- Job: the rear housing round a robot vacuum's rising scanner, and part of its outer skin.
- Datum: the scanner's axis; y to the rear, z up from the ground.
- The scanner's cap, radius 42, rises out of the top and can be knocked 1.2 to the rear.
- Below z 66, the space ahead of y 5 belongs to the chassis and the lift.
- The chassis foot ends at z 25.5. The roof is at z 120. The body's opening has a radius of 47 at z 25.5, and above z 73.5 one of 46.7 that narrows upward by 0.5 degrees.
- Two chassis bosses for 2.9 screws end at x ±52, y -20, z 66.
- A range sensor looks out to the rear at z 66, through a curved pane 67.8 x 21.8 x 1.2 with 4.9 corners, which must lie flush.
- Knocks from furniture, indoors. 100,000 a year.

The cap sets the inside and the body's opening sets the outside. I take an outer radius of 46.8 at the foot and a 2.4 wall. With half a degree of draft the bore is still 43.6 at the top, so a cap knocked back by 1.2 keeps about 0.4 of air.

Above z 66 the column is a full ring. Below, only the rear arc goes on down to the foot, because the chassis and the lift need the front. The cut's face leans 4 degrees, so the mould's halves can shut along it.

Two ears 2.5 thick lie on the bosses at z 66, outside the ring, where a screwdriver reaches them from above.

The pane sits in a rebate 1.2 deep, half the wall, on a ledge 1.3 wide. Its rim meets the round skin at a slant, so I round the edges by 0.3. A slide draws the window to the rear.

It is moulded in ABS, which gives a good visible surface and takes household knocks.

The part in CadQuery (millimetres):

```python
"""Column. Here the scanner's axis stands at y = 120, so each y is 120 more than in the brief; x and z are the same."""

import math
import cadquery as cq

WALL = 2.5
RIB_DRAFT = 0.5
SHUT_DRAFT = 4  # of edges along which the halves of a mould shut on each other
LIP_R = 0.3  # on the rims of windows that meet the skin at a slant
SCREW = dict(boss=3.2, pilot=1.15, clear=1.6, depth=8.5)  # radii and hole depth for a 2.9 thread-forming screw
PANE = 1.2
LEDGE = 1.3
CHAMFER_Z = 25.5
TOP_Z = 120
COLUMN, COLUMN_R, COLUMN_TOP_Z, COLUMN_EAR_Z = (0, 120), 46.8, 119, 66
COLUMN_ARC_Y = 129  # the column runs down to the chamfer only behind this line
REAR_WINDOW = (-34, 34, 55, 77)  # x, x, z, z
COLUMN_SCREW = (52, 100)
FAR = 700


def lean(height, angle):
    return height * math.tan(math.radians(angle))


def column_radius(z, inset=0.0):
    return COLUMN_R - inset - lean(z - CHAMFER_Z, RIB_DRAFT)


def column_skin(inset=0.0, start=CHAMFER_Z - 2, end=TOP_Z + 2):
    return (
        cq.Workplane("XZ", origin=(*COLUMN, 0))
        .polyline([(0, start), (column_radius(start, inset), start), (column_radius(end, inset), end), (0, end)])
        .close()
        .revolve(360, (0, 0, 0), (0, 1, 0))
    )


def column_front():
    return (
        cq.Workplane("YZ")
        .polyline([
            (-FAR, COLUMN_EAR_Z),
            (COLUMN_ARC_Y, COLUMN_EAR_Z),
            (COLUMN_ARC_Y + lean(COLUMN_EAR_Z, SHUT_DRAFT), 0),
            (-FAR, 0),
        ])
        .close()
        .extrude(FAR, both=True)
    )


def rear_opening(inset, radius, start=135, end=170):
    x0, x1, z0, z1 = REAR_WINDOW
    return (
        cq.Workplane("XY")
        .box(x1 - x0 - 2 * inset, end - start, z1 - z0 - 2 * inset)
        .edges("|Y")
        .fillet(radius - inset)
        .translate(((x0 + x1) / 2, (start + end) / 2, (z0 + z1) / 2))
    )


def round_lip(piece, inset, margin):
    """Round the window's rim where it meets the skin at this inset."""
    x0, x1, z0, z1 = REAR_WINDOW

    def on_skin(edge):
        p = edge.positionAt(0.5)
        return abs(math.hypot(p.x - COLUMN[0], p.y - COLUMN[1]) - column_radius(p.z, inset)) < 0.005

    around = cq.selectors.BoxSelector(
        (x0 - margin, 135, z0 - margin), (x1 + margin, 170, z1 + margin), boundingbox=True
    )
    return piece.edges(around).filter(on_skin).fillet(LIP_R)


screw_x, screw_y = COLUMN_SCREW

ears = (
    cq.Workplane("XY", origin=(0, screw_y, COLUMN_EAR_Z))
    .slot2D(2 * screw_x + 10, 10)
    .extrude(WALL)
)
screw_holes = (
    cq.Workplane("XY", origin=(0, screw_y, COLUMN_EAR_Z))
    .pushPoints([(screw_x, 0), (-screw_x, 0)])
    .circle(SCREW["clear"])
    .extrude(WALL)
)

column = (
    column_skin(0, CHAMFER_Z + 0.2, COLUMN_TOP_Z)
    .union(ears)
    .cut(column_skin(2.4))
    .cut(column_front())
    .cut(screw_holes)
)

# The rebate for a pane, and the opening inside its ledge.
column = column.cut(rear_opening(LEDGE, 5)).cut(rear_opening(0, 5).cut(column_skin(PANE)))
column = round_lip(column, 0, 0.5)
column = round_lip(column, PANE, 0.5 - LEDGE)

result = column
```
